- One of two long side members of a generator set's skid. Make 300 a year.
- Datum: floor, skid's centre line (y 0), outer face of the front end plate (x 0).
- End plates meet its ends at x 4.8 and 2,651.2. A fuel tank reaches y 438, and its floor bearers join the rail at y 450.
- Machinery bearers lie on top at z 320, with M12 bolts at x 551, 747, 1,840 and 2,036, y 478.
- A 24 kg battery's tray has M8 bolts at x 1,072, 1,222 and 1,372, y 525.
- Floor anchors need 18 mm holes at x 250, 1,328 and 2,406, y 498.
- Shackles in ribs at x 592 and 2,004 lift the set. It weighs 20 kN with fluids; take it all midway between them, shared by both rails.
- Nuts and shackles are reached from outside. People walk past.
- A 1,250 mm doorway must be passed.

The brief asks for a straight beam that carries machinery on top, a tank beside it and shackles within reach. I fold a lipped channel from 4.76 mm S235, laser cut with all its holes. It is powder coated with the skid, once the ribs and the tank's bearers are welded to it.

It is 320 mm high, from the floor to the bearers' seat. Half the weight midway between the lifting points gives 10 kN x 1.412 m / 4 = 3.53 kN m. The web alone has 4.76 x 320² / 6 = 81,000 mm³, so the stress is 44 MPa.

The channel opens outward. Nuts under the top flange and shackles can then be reached from the side, and the tank's bearers get a flat web to be welded to. The flanges are 100 mm wide, which puts the skid's side at y 550, inside the doorway. Lips 35 mm high stiffen their edges, as the battery's bolts sit 75 mm out from the web's inner face. The lips' cut edges are at leg height, so they are broken by 0.3 mm after bending.

The part in CadQuery (millimetres):

```python
"""Far rail."""

import cadquery as cq

BEND_R = {0.25: 0.3, 1.52: 2, 1.9: 2, 2.66: 3, 3.04: 4, 4.76: 6, 6.35: 8, 9.53: 12}  # inside bend radius for each gauge
CLEAR = {4: 4.5, 5: 5.5, 6: 6.6, 8: 9, 10: 11, 12: 13.5, 14: 15, 16: 17.5}
EDGE_BREAK = 0.3
SIDES = (-1, 1)  # near, far
SKID_L, SKID_W, SKID_H = 2656, 1100, 320
RAIL_T, RAIL_FLANGE, RAIL_LIP = 4.76, 100, 35
WEB_Y = SKID_W / 2 - RAIL_FLANGE
ANCHOR_X, ANCHOR_Y = (250, 1328, 2406), 498
BEARER_X = (649, 1938)
BEARER_BOLTS = [(x, y) for x in (-98, 98) for y in (-478, 478)]
BATTERY_X, BATTERY_Y = 1222, 415
TRAY_BOLT_Y = 110
TRAY_BOLTS = [(s * 150, TRAY_BOLT_Y) for s in SIDES]
STRAP_BOLTS = [(0, s * TRAY_BOLT_Y) for s in SIDES]

bolts = [(BATTERY_X + x, BATTERY_Y + y) for x, y in TRAY_BOLTS + STRAP_BOLTS[1:]]

edge, web = SKID_W / 2, WEB_Y
length = SKID_L - 2 * RAIL_T
section = cq.Workplane("YZ", origin=(RAIL_T, (edge + web) / 2, SKID_H / 2))

# Rounded tube, opened between the lips
inside = (
    section.rect(RAIL_FLANGE - 2 * RAIL_T, SKID_H - 2 * RAIL_T)
    .extrude(length)
    .edges("|X")
    .fillet(BEND_R[RAIL_T])
)
opening = (
    cq.Workplane("YZ", origin=(RAIL_T, edge, SKID_H / 2))
    .rect(4 * RAIL_T, SKID_H - 2 * RAIL_LIP)
    .extrude(length)
)
rail = (
    section.rect(RAIL_FLANGE, SKID_H)
    .extrude(length)
    .edges("|X")
    .fillet(BEND_R[RAIL_T] + RAIL_T)
    .cut(inside)
    .cut(opening)
)

# Break the edges of the lips
rail = (
    rail.edges("|X")
    .edges(cq.selectors.BoxSelector(
        (0, edge - RAIL_T - 1, RAIL_LIP - 1),
        (SKID_L, edge + 1, SKID_H - RAIL_LIP + 1),
    ))
    .chamfer(EDGE_BREAK)
)

# Holes in the top flange, then in the bottom flange
top = cq.Workplane("XY", origin=(0, 0, SKID_H))
bottom = cq.Workplane("XY", origin=(0, 0, RAIL_T))
rail = (
    rail.copyWorkplane(top)
    .pushPoints([(at + x, y) for at in BEARER_X for x, y in BEARER_BOLTS if y > 0])
    .hole(CLEAR[12], RAIL_T)
    .copyWorkplane(top)
    .pushPoints(bolts)
    .hole(CLEAR[8], RAIL_T)
    .copyWorkplane(bottom)
    .pushPoints([(x, ANCHOR_Y) for x in ANCHOR_X])
    .hole(18, RAIL_T)
)

result = rail
```
